A toy robot's left shoe hides a motor drive and closes round it in two halves. This is the half toward the other foot, 200,000 a year.

Datum: the floor below the hip axis, in the plane where the halves meet. y backward, z up, w into this half.

- Drive: y = -33.4 to 34, up to z = 30.3, and w = 8.4; between y = -27 and -2 its motor bulges to w = 10.1. It hangs on two 2 mm pins that reach w = 11.5, at (y, z) = (9.2, 10.4) and (-31.2, 3.5).
- A 22 mm wheel at (23.4, 11) reaches w = 14.6. A 7 mm roller stands at (-31.2, 3.5). Both touch the floor.
- Two links, 5 mm wide, come from above to 2 mm pins at (-4.4, 32.9) and (8.0, 32.9), which reach w = 8.5.
- The motor's two leads, 0.9 mm thick, come down between the links and run forward beside the drive, out to about w = 12.3.
- An ankle pin of the leg, 5.6 mm across, stands at (5, 20) from w = 14.6 outward. It sinks by up to 1.3 mm in each stride.
- The leg's shell surrounds the ankle, 23 mm from the middle plane. Round the ankle pin, a boss of the leg comes in to w = 21.6.
- A child pulls the shoe with 70 N.

The half has to hold four pins and let the ankle move, all along w, so its mould can open that way. It is black ABS with a wall of 1.5 mm.

The sole lies 1.5 mm above the floor and is open for drive, roller and wheel; the wheel's opening reaches w = 15.2. Each pin ends in a blind hole of 2.04 mm with 0.2 mm to spare, and closing the shoe traps the link pins.

A hood rises to z = 36 for the link pins and is 11 mm deep, well inside the leg's shell. At 70 N midway between the links, each of the four pin ends carries 17.5 N over 5.85 mm of hole: 1.5 N/mm². Down at the toe, 50 mm ahead of the rear link's pin, the same pull puts 70 x 50 / 12.4 = 282 N on the front link, so 141 N on each end of its pin: 12 N/mm² on average, where ABS yields at about 40.

The ankle pin runs in an upright slot, 5.8 mm wide at its mouth, which leaves room below for its 1.3 mm. A round hole would fight the links at each stride.

Two 2 mm screws, at toe and heel, enter wells on this side, where the other foot hides them. Low raised welts run along the sole's edge.

CAD program (CadQuery, mm):

```python
"""Left shoe inner."""

import math
import cadquery as cq

DRAFT, RIB_DRAFT, RIM_DRAFT = 1, 0.6, 2
LEAD_IN = 0.3


def tan(degrees):
    return math.tan(math.radians(degrees))


def polar(r, degrees, about=(0, 0)):
    return about[0] + r * math.cos(math.radians(degrees)), about[1] + r * math.sin(math.radians(degrees))


def spot(u, v, w):
    """u runs along the shoe, v up and w inward from the parting."""
    return cq.Vector(-w, u, v)


def oblong(u0, u1, v0, v1, r=0):
    return [(u0, v0, r), (u1, v0, r), (u1, v1, r), (u0, v1, r)]


def distances(points):
    """How far along the line through the points each of them lies."""
    run = [0]
    for a, b in zip(points, points[1:]):
        run.append(run[-1] + math.dist(a, b))
    return run


def inset(outline, by):
    """The outline moved inward all round; corner radii follow."""
    ring = [cq.Vector(*p[:2]) for p in outline]
    turn = math.copysign(1, sum(a.cross(b).z for a, b in zip(ring, ring[1:] + ring[:1])))
    out = []
    for p, a, b, c in zip(outline, ring[-1:] + ring[:-1], ring, ring[1:] + ring[:1]):
        n1, n2 = (cq.Vector(-d.y, d.x).normalized() * turn for d in (b - a, c - b))
        q = b + (n1 + n2) * (by / (1 + n1.dot(n2)))
        bend = math.copysign(1, n1.cross(n2).z * turn)
        out.append((q.x, q.y, max(p[2] - bend * by, 0.2)) if len(p) > 2 and p[2] else (q.x, q.y))
    return out


def contour(outline, w):
    """Straight lines through the corners (u, v) or (u, v, radius)."""
    ring = [spot(*p[:2], w) for p in outline]
    ends, edges = [], []
    for p, a, b, c in zip(outline, ring[-1:] + ring[:-1], ring, ring[1:] + ring[:1]):
        r, back, on = p[2] if len(p) > 2 else 0, (a - b).normalized(), (c - b).normalized()
        half = back.getAngle(on) / 2
        ends.append((b + back * (r / math.tan(half)), b + (back + on).normalized() * (r / math.sin(half) - r), b + on * (r / math.tan(half))))
    for (a, m, b), following in zip(ends, ends[1:] + ends[:1]):
        if (a - b).Length > 1e-6:
            edges.append(cq.Edge.makeThreePointArc(a, m, b))
        edges.append(cq.Edge.makeLine(b, following[0]))
    return cq.Wire.assembleEdges(edges)


def curve(outline, w, like):
    """One smooth closed curve through the points."""
    run = distances(like + like[:1])
    return cq.Wire.assembleEdges([cq.Edge.makeSpline([spot(*p, w) for p in outline], periodic=True, parameters=run)])


def prism(outline, w0, w1, draft=DRAFT):
    """The outline, true at w0, drawn to w1; it narrows on the way by the draft, or widens if that is negative."""
    far = inset(outline, abs(w1 - w0) * tan(draft))
    return cq.Solid.makeLoft([contour(outline, w0), contour(far, w1)], True)


def peg(at, d, w0, w1, draft=RIB_DRAFT):
    """A round boss or hole, d across at w0; it narrows toward w1 by the draft, or widens if that is negative."""
    base = cq.Plane(origin=spot(*at, w0), xDir=spot(0.6, 0.8, 0), normal=spot(0, 0, w1 - w0))
    high = abs(w1 - w0)
    solid = cq.Solid.makeCone(d / 2, d / 2 - high * tan(draft), high) if draft else cq.Solid.makeCylinder(d / 2, high)
    return solid.moved(cq.Location(base))


def pegs(places, d, w0, w1, draft=RIB_DRAFT):
    return cq.Workplane().newObject([peg(at, d, w0, w1, draft) for at in places])


def quarter(a, b, n, steps):
    """Evenly spaced points of a quarter oval from (a, 0) to (0, b), leaning in by the rim's draft. n: 2 an ellipse, 3 full."""
    lean = tan(RIM_DRAFT) * b
    turns = [k * math.pi / 400 for k in range(201)]
    fine = [((a - lean * (s := math.sin(t) ** (2 / n))) * abs(math.cos(t)) ** (2 / n), b * s) for t in turns]
    run = distances(fine)
    points = []
    for k in range(steps):
        s = run[-1] * k / steps
        i = sum(r <= s for r in run) - 1
        part = (s - run[i]) / (run[i + 1] - run[i])
        points.append(tuple(p + (q - p) * part for p, q in zip(fine[i], fine[i + 1])))
    return points + [(0, b)]


def pillow(outline, centre, depth, n, by=0.0):
    """A cushion that swells from the outline to its depth over the centre; by moves its skin inward. It starts 1 below the parting."""
    rim = inset(outline, by)
    r = sum(math.dist(p, centre) for p in rim) / len(rim)
    levels = quarter(r, depth - by + 1, n, 50)
    levels = [*levels[:50:5], levels[49]]
    return cq.Solid.makeLoft([curve([(centre[0] + (u - centre[0]) * s / r, centre[1] + (v - centre[1]) * s / r) for u, v in rim], w - 1, outline) for s, w in levels])


def mouth(places, d, w):
    """The chamfers that lead into holes, which start at w."""
    return pegs(places, d + 2 * LEAD_IN + 0.2, w - 0.1, w + LEAD_IN + 0.2, 45)


SMALL = dict(d=2, boss=4.2, well=4.4, floor=1.2)
SPIGOT = 1  # each boss enters the other half so far, and locates it
PLAY = 0.2


def tie(at, wide, degrees, long=7, w0=-2):
    """A web that joins a boss fully to the wall that it stands near."""
    return prism([polar(way * wide / 2, degrees + 90, polar(far, degrees, at)) for far, way in ((0, 1), (0, -1), (long, -1), (long, 1))], w0, 45, -RIB_DRAFT)


RELIEF = 0.7
LINK_Y, LINK_Z = 6.2, 66.8  # the torso stands on a link shaft before and one behind the hips
LINK_TOPS = [(-LINK_Y, LINK_Z), (LINK_Y, LINK_Z)]
ANKLE = (5, 20)
CAP_PIN = 5.6
ANKLE_BOSS_X = 21.6
LINK_LONG, LINK_LEAN = 34, 3  # nearly upright, so that both shoes rise almost alike in a stride
LINK_FEET = [polar(LINK_LONG, LINK_LEAN - 90, top) for top in LINK_TOPS]
LINK_EYE = 4.8
LINK_EYE_WIDE = 5
WIRE_D = 2
TYRE_D = 22
WHEEL_X = (10.6, 14.6)
ROLLER_D = 7
ROLLER_WIDE = 6.6
MOTOR_AT = (-2, 10.4)
CROWN_AT, AXLE_AT, ROLLER_AT = (9.2, MOTOR_AT[1]), (23.4, TYRE_D / 2), (-31.2, ROLLER_D / 2)
CASE_OUT = 8.4
SOLE = 1.5
CASE = [(-33.4, SOLE, 1), (34, SOLE, 10), (34, 23, 4), (26.5, 30.3, 7), (4.5, 30.3, 7), (-4.3, 24, 3), (-5.5, 19.3, 1), (-28.6, 19.3, 1.5), (-28.6, 9.5, 1), (-33.4, 5.5, 1.5)]
GEAR_SHAFT_LONG = 17
CASE_PIN_LONG = 23
SHOE_WALL = 1.5
SHOE = [(SOLE, -42, 42.5, 20.6), (6, -42.6, 43, 21.2), (11, -41.6, 42.8, 21.2), (15.5, -35.5, 42, 20.5), (20, -25, 40.5, 19.3), (24.5, -15, 38.5, 17.5), (29, -6.5, 35.5, 15), (32.8, 0.8, 31.5, 12)]
SHOE_FULL = (2.5, 3.6)
TOE_CAP = [(-17, 23.8), (-29, 22.6), (-37.8, 17), (-40.3, 10.5), (-33, 5.5), (-17, 5), (-3, 6), (2, 13), (-4, 21)]
TOE_CAP_AT, TOE_CAP_DEPTH = (-19, 12), 19
WELTS, WELT_TOP = ((-50, -34.5), (-28, -14.5), (22, 34)), 4.4  # from and to, along the sole's edge
SHOE_SCREWS = [(-37.9, 5.4), (38, 7.6)]
TOWER_R, TOWER_HALF, ANKLE_DROP = 3, 11, 1.3  # a hood inside the shin carries the links' pins; an ankle pin sinks up to so far in a stride


def shoe_drum(by):
    """A smooth body through the half ovals (height, from, to, depth) of SHOE; by moves its skin inward. Its ends have draft."""
    wires, last = [], len(SHOE) - 1
    for k, (station, *sizes) in enumerate(SHOE):
        a, b, inward = SHOE[max(k - 1, 0)], SHOE[min(k + 1, last)], 1 - 2 * k / last
        slopes = [(b[i] - a[i]) / (b[0] - a[0]) for i in (1, 2, 3)]
        lo, hi, depth = (size + by * (way * math.hypot(1, m) + m * inward) for size, m, way in zip(sizes, slopes, (1, -1, -1)))
        front, rear = (quarter((hi - lo) / 2, depth + 1, n, 7) for n in SHOE_FULL)
        arc = [(-t, w) for t, w in front] + rear[-2::-1]
        points = [spot((lo + hi) / 2 + t, station + inward * (by + (w - 1) * tan(DRAFT)), w - 1) for t, w in arc]
        wires.append(cq.Wire.assembleEdges([cq.Edge.makeSpline(points, parameters=list(range(len(points)))), cq.Edge.makeLine(points[-1], points[0])]))
    return cq.Solid.makeLoft(wires)


def shoe_body(by):
    (y0, z), (y1, _) = LINK_FEET
    tower = prism(inset(oblong(y0 - TOWER_R, y1 + TOWER_R, 22, z + TOWER_R, TOWER_R), by), -0.5, TOWER_HALF - by)
    return shoe_drum(by).fuse(pillow(TOE_CAP, TOE_CAP_AT, TOE_CAP_DEPTH, 2.3, by)).fuse(tower)


def shoe_openings():
    """In the sole for gear case, roller and wheel; at the top for the links and the motor's leads."""
    spans = [((CASE[0][0] - PLAY, AXLE_AT[0] + 8), CASE_OUT + PLAY), ((ROLLER_AT[0] - 4, 0), ROLLER_WIDE / 2 + 0.4), ((AXLE_AT[0] - 8.7, AXLE_AT[0] + 8.7), WHEEL_X[1] + 0.6)]
    sole = [prism(oblong(*y, -3, 3.6), -3, w, RIB_DRAFT) for y, w in spans]
    (y0, z), (y1, _) = LINK_FEET
    top = prism(oblong(y0 - 5, y1 + 5, z - LINK_EYE, 42), -3, LINK_EYE_WIDE / 2 + 0.15, RIB_DRAFT)
    return cq.Workplane().newObject([*sole, top])


def ankle_slot(floor=13):
    r = CAP_PIN / 2 + 0.15
    return prism(oblong(ANKLE[0] - r, ANKLE[0] + r, ANKLE[1] - ANKLE_DROP - r - 0.1, ANKLE[1] + r + 0.1, r - 0.05), 25, floor, RIB_DRAFT)


def make_left_shoe_inner():
    toe, heel = SHOE_SCREWS
    ankle, pins = (ANKLE[0], ANKLE[1] - ANKLE_DROP / 2), (CROWN_AT, ROLLER_AT)

    skin = shoe_drum(-RELIEF)
    welts = [skin.intersect(prism(oblong(*y, SOLE + 0.15, WELT_TOP, 0.6), -2, 25)) for y in WELTS]
    shoe = (
        cq.Workplane(obj=shoe_body(0))
        .union(cq.Workplane().newObject(welts))
        .union(peg(ankle, 9.6, ANKLE_BOSS_X - 0.3, 17, -DRAFT))
    )

    inside = [*(peg(at, SMALL["well"] + 2, -2, 25, -RIB_DRAFT) for at in SHOE_SCREWS), tie(toe, 5.6, 180), tie(toe, 4.8, 270), tie(heel, 5.2, 0)]
    holders = [*(peg(at, 4.2, CASE_OUT + PLAY, 25, -RIB_DRAFT) for at in pins), *(peg(at, LINK_EYE, 1, TOWER_HALF, -RIB_DRAFT) for at in LINK_FEET)]
    hollow = shoe_body(SHOE_WALL).cut(*inside, *holders, peg(ankle, 9.4, 15.2, 25, -DRAFT))
    shoe = (
        shoe.cut(cq.Workplane(obj=hollow))
        .cut(cq.Workplane("YZ").rect(600, 600).extrude(100))
        .cut(shoe_openings())
        .cut(ankle_slot())
    )

    for places, start, long in ((pins, CASE_OUT + PLAY, CASE_PIN_LONG), (LINK_FEET, LINK_EYE_WIDE / 2 + 0.15, GEAR_SHAFT_LONG)):
        shoe = shoe.cut(pegs(places, WIRE_D + 0.04, start - 1, long / 2 + PLAY, 0)).cut(mouth(places, WIRE_D + 0.04, start))

    # the screws' wells, their clearance holes and the sockets for the other half's bosses
    return (
        shoe.cut(pegs(SHOE_SCREWS, SMALL["well"], SPIGOT + SMALL["floor"], 50, -RIB_DRAFT))
        .cut(pegs(SHOE_SCREWS, SMALL["d"] + PLAY, -3, 10, 0))
        .cut(pegs(SHOE_SCREWS, SMALL["boss"] + 0.1, -3, SPIGOT, 0))
    )


result = make_left_shoe_inner()
```
